We need a small link that ties the face of a prosthetic palm to the foot of its wrist bar, across a step. Taking the rear M3 screw's axis on the foot's top as datum, with x forward, the palm's face lies 5 mm higher, starts at x 7 and has its M3 screw at x 19.2, while the bar's wall between x 4 and 7 has a slot 16.6 mm wide, open at the top. When the hand is knocked the palm pulls the link forward with about 180 N; a closed fist lies just behind it, so nothing sharp may stand up there, and five are needed a year.

The two seats are 5 mm apart in height, so the link is a stepped strip, 29 mm long and 3 mm thick. At 16 mm wide it has 0.3 mm of play on each side of the slot. The riser fills the slot between x 4 and 7.

It is printed solid in PLA, lying on its side, so the layers follow the step. The lower leg just behind the riser is the weak place: 180 N, 6.5 mm above the foot, tips the link about its front edge and loads the rear screw with 180 x 6.5 / 7 = 167 N. Over 4 mm that makes 670 N mm, and with the tension about 32 MPa on 16 x 3 mm. Across layers that would be risky; along them PLA bears about 45.

The rear hole is countersunk to 6.5 mm. The cone of a cross-recessed M3 countersunk head runs out to 6.3 mm, so the head lies at least (6.5 - 6.3) / 2 = 0.1 mm below the face; in a countersink of 5.6 mm it would stand up to (6.3 - 5.6) / 2 = 0.35 mm proud and press on the fist. The upper edges across the link are rounded, with 2 mm at the step. Those along its sides and up the back of the riser would be too sharp beside a fist if they were square, so they are broken by 0.5 mm.

The model, in build123d:

```python
"""Wrist tab. x = 0 is the rear screw's axis; z = 0 is the level of the palm's face, 5 mm above the foot's top."""

from build123d import *

M3_CLEAR = 3.4
TAB_CSK_D = 6.5  # the head's cone runs out to 6.3
TAB_EDGE = 0.5
WRIST_U = 7
BAR_FOOT_T = 4
TAB_W, TAB_T, TAB_U, TAB_SCREW_U, TAB_CORNER_R = 16, 3, (-6, 23), (0, 19.2), 1.2
BOARD_FACE = -9
CUT = Mode.SUBTRACT


def rod(d, start, way, length, mode=Mode.ADD):
    add(Solid.make_cylinder(d / 2, length, Plane(start, z_dir=way)), mode=mode)


def bore(d, start, way, length):
    rod(d, start, way, length, CUT)


def countersink(d, start, way):
    add(Solid.make_cone(d / 2, 0, d / 2, Plane(start, z_dir=way)), mode=CUT)


def outline(corners, plane=Plane.XY, grow=0):
    """A face through corners (x, y, radius), grown all round."""
    with BuildSketch() as face:
        Polygon(*[c[:2] for c in corners], align=None)
        for x, y, radius in (c for c in corners if c[2]):
            fillet(face.vertices().sort_by_distance((x, y, 0))[0], radius)
        if grow:
            offset(amount=grow, kind=Kind.INTERSECTION)
    return plane * face.sketch


def both_sides(edge, radius=0):
    half = [(*corner, radius)[:3] for corner in edge]
    return half + [(u, -v, r) for u, v, r in half[::-1]]


BAR_TOP = BOARD_FACE + BAR_FOOT_T

with BuildPart() as part:
    side = [(TAB_U[0], BAR_TOP, 0), (WRIST_U, BAR_TOP, 0), (WRIST_U, 0, 0), (TAB_U[1], 0, 0), (TAB_U[1], TAB_T, 0.8),
            (WRIST_U - TAB_T, TAB_T, 2), (WRIST_U - TAB_T, BAR_TOP + TAB_T, 0.4), (TAB_U[0], BAR_TOP + TAB_T, 0.8)]
    extrude(outline(side, Plane.XZ), amount=TAB_W / 2, both=True)
    # From the top edge of each side the chamfer runs on through the roundings, down the riser's back and along the lower leg
    chamfer(part.edges().filter_by(Axis.X).group_by(Axis.Z)[-1], TAB_EDGE)
    extrude(outline(both_sides([(u, TAB_W / 2) for u in TAB_U[::-1]], TAB_CORNER_R)), amount=TAB_W, both=True, mode=Mode.INTERSECT)
    bore(M3_CLEAR, (TAB_SCREW_U[1], 0, 0), (0, 0, 1), TAB_T)
    bore(M3_CLEAR, (TAB_SCREW_U[0], 0, BAR_TOP), (0, 0, 1), TAB_T)
    countersink(TAB_CSK_D, (TAB_SCREW_U[0], 0, BAR_TOP + TAB_T), (0, 0, -1))

result = part.part
```
